- Bracket on which an operator's console swivels beside a machine.
- Datum: the swivel's axis. The steel post that carries the bracket has its front face at y = +131 mm, from x = -52 to +24 mm.
- The console turns on a vertical pin of 11.94 mm diameter, and rests on a friction washer 34 mm across. A clamping knob, 56 mm across, draws it down from below.
- A stop pin of 8 mm hangs from the console at 22 mm radius and reaches 10 mm below the bracket's top face. It points to +Y when the console faces forward. The console may turn 25° clockwise from there, seen from above, and no further.
- Load: the console's 5 kg, and an operator who leans on it with 200 N at the axis.
- The front corners are within reach of people passing.
- 60 a year.

The bracket is a cantilever 131 mm long with about 250 N at its end, so 33 N·m at the post. A plate 60 mm wide and 12 mm thick sees 23 MPa there. It could be thinner for strength, but the 12 mm also gives the swivel pin a long bearing and swallows the stop pin's 10 mm, which leaves the underside free for the knob.

It is laser-cut from S235 and welded to the post. The plate slants 14 mm sideways on its way back, so that its root lies inside the post's face with 8 mm to spare on each side. The free corners have 24 mm radii. That rounds them only as seen from above: left as sharp as the laser cuts them, the edges of the top and bottom faces could cut a passer-by or the hand that reaches for the knob. Both are chamfered by 0.5 mm along the front and the two sides before the plate is welded on. At the root they stay square, as they lie in the weld there.

The 12 mm bore and a curved slot, 8.2 mm wide at 22 mm radius, are milled in one set-up. The slot runs from +Y through 25° and ends the swing both ways. Its inner edge, at 17.9 mm, just clears the friction washer.

CAD program (build123d, mm):

```python
"""Console arm. Origin: the swivel's axis. The curved slot ends the console's swing."""

from math import cos, radians, sin
from build123d import *

CUT = Mode.SUBTRACT


def polar(r, angle):
    return r * cos(radians(angle)), r * sin(radians(angle))


GANTRY_W = 1130
GANTRY_D = 130
GANTRY_BOX = 76
POST_X = (GANTRY_W - GANTRY_BOX) / 2
CONSOLE_AT = (541, -196)
CONSOLE_TURN = -25
ARM_T = 12
ARM_W = 60
PIVOT_D = 12
STOP_R = 22
STOP_SLOT = 8.2
ARM_R = 24
EDGE = 0.5  # chamfer on the edges that a hand or a passer-by meets


def outline(points, plane=Plane.XY):
    """A polygon; a third number rounds that corner."""
    with BuildSketch() as sketch:
        Polygon(*[p[:2] for p in points], align=None)
        for p in points:
            if len(p) > 2 and p[2]:
                fillet(sketch.vertices().sort_by_distance((p[0], p[1], 0))[0], p[2])
    return plane * sketch.sketch


def prism(points, start, end, plane=Plane.XY, mode=Mode.ADD):
    extrude(outline(points, plane.offset(start)), end - start, dir=plane.z_dir, mode=mode)


def rounds(d, start, end, places=((0, 0),), plane=Plane.XY, mode=Mode.ADD):
    with Locations(*[plane.location * Pos(*p, (start + end) / 2) for p in places]):
        Cylinder(d / 2, abs(end - start), mode=mode)


def holes(d, start, end, places=((0, 0),), plane=Plane.XY):
    rounds(d, start, end, places, plane, CUT)


x, y, half = POST_X - CONSOLE_AT[0], -GANTRY_D / 2 - CONSOLE_AT[1], ARM_W / 2
with BuildPart() as part:
    prism([(-half, -half, ARM_R), (half, -half, ARM_R), (x + half, y), (x - half, y)], 0, ARM_T)
    chamfer(part.faces().filter_by(Axis.Z).edges().sort_by(Axis.Y)[:-2], EDGE)  # the last two, at the root, lie in the weld
    holes(PIVOT_D, 0, ARM_T)
    with BuildSketch():
        SlotArc(Edge.make_three_point_arc(*[polar(STOP_R, 90 + CONSOLE_TURN * k / 2) for k in range(3)]), STOP_SLOT)
    extrude(amount=ARM_T, mode=CUT)

result = part.part
```
